Job: stiffen the top deck of a small quadcopter, which often lands upside down.

The part lies flat on a 1 mm cover sheet. From the aircraft's centre, x toward the tail, in mm:

- M2x5 button head screws pass through part and cover into columns at (-31.5, ±10) and (33.5, 0). Each needs at least 2.5 mm of thread in its column.
- Four M2 holes in the cover, at (-10.6, ±8) and (5.4, ±8), must stay open for an optional board.
- A camera 14 mm wide sits between the front columns and should stay open from above.
- An antenna stalk, 3.5 mm thick, stands at (38, 0).

The complete aircraft weighs 103 g with its largest battery, so the part should add as little as possible. It is used outdoors, and 300 are wanted each year.

Three screws define a long triangle, and the part needs to be little more than the lines that join them. It is routed from 1 mm laminate sheet, ordered as carbon-fibre epoxy, which is stiff for its weight. With the 1 mm cover it makes a 2 mm pack, so an M2x5 screw reaches 3 mm into its column.

At the nose, two ears of 2.7 mm radius hold the front screws, with a round notch between them that leaves the camera open. Each side is then one long arc that curves inward past the cover's four holes and leaves them free. The strip is about 5 mm wide at its narrowest, near x = 20, and widens again to about 6.5 mm round the rear screw. It stops at x = 36.1, ahead of the antenna stalk. The smooth arcs have no sharp corner where a crack could start in a hard landing.

The model, in CadQuery:

```python
"""Bridge."""

import math
import cadquery as cq

M2_CLEAR = 2.2
BRIDGE_T = 1
NOSE_X, NOSE_Y, TAIL_X = -31.5, 10, 33.5
EAR_R = 2.7
BRIDGE_NOTCH_X = -25.3
BRIDGE_WAIST, BRIDGE_TAIL_W, BRIDGE_TAIL_R = (-3.3, 4.6), 6.6, 2.5


def polar(radius, angle):
    return radius * math.cos(math.radians(angle)), radius * math.sin(math.radians(angle))


STANDOFFS = [(NOSE_X, -NOSE_Y), (NOSE_X, NOSE_Y), (TAIL_X, 0)]


def notch_circle(apex_x):
    """Centre and radius of the camera notch, which touches both ears."""
    reach = apex_x - NOSE_X
    radius = (reach**2 + NOSE_Y**2 - EAR_R**2) / (2 * (reach + EAR_R))
    return (apex_x - radius, 0), radius


def nose_lines(apex_x, leave_angle):
    """The notch and one ear, from the centre line to where the side edge begins."""
    (centre_x, _), radius = notch_circle(apex_x)
    touch_angle = math.degrees(math.atan2(NOSE_Y, NOSE_X - centre_x))
    mid_x, mid_y = polar(radius, touch_angle / 2)
    touch_x, touch_y = polar(radius, touch_angle)
    leave_x, leave_y = polar(EAR_R, leave_angle)
    return (
        cq.Workplane("XY")
        .moveTo(apex_x, 0)
        .threePointArc((centre_x + mid_x, mid_y), (centre_x + touch_x, touch_y))
        .threePointArc((NOSE_X - EAR_R, NOSE_Y), (NOSE_X + leave_x, NOSE_Y + leave_y))
    )


end = TAIL_X + EAR_R - 0.1
bridge = (
    nose_lines(BRIDGE_NOTCH_X, 66)
    .threePointArc(BRIDGE_WAIST, (end, BRIDGE_TAIL_W / 2 + 0.3))
    .lineTo(end, 0)
    .mirrorX()
    .extrude(BRIDGE_T)
    .edges("|Z")
    .filter(lambda e: e.Center().x > TAIL_X and abs(e.Center().y) > 1)
    .fillet(BRIDGE_TAIL_R)
    .faces(">Z")
    .workplane(origin=(0, 0, 0))
    .pushPoints(STANDOFFS)
    .hole(M2_CLEAR)
)

result = bridge
```
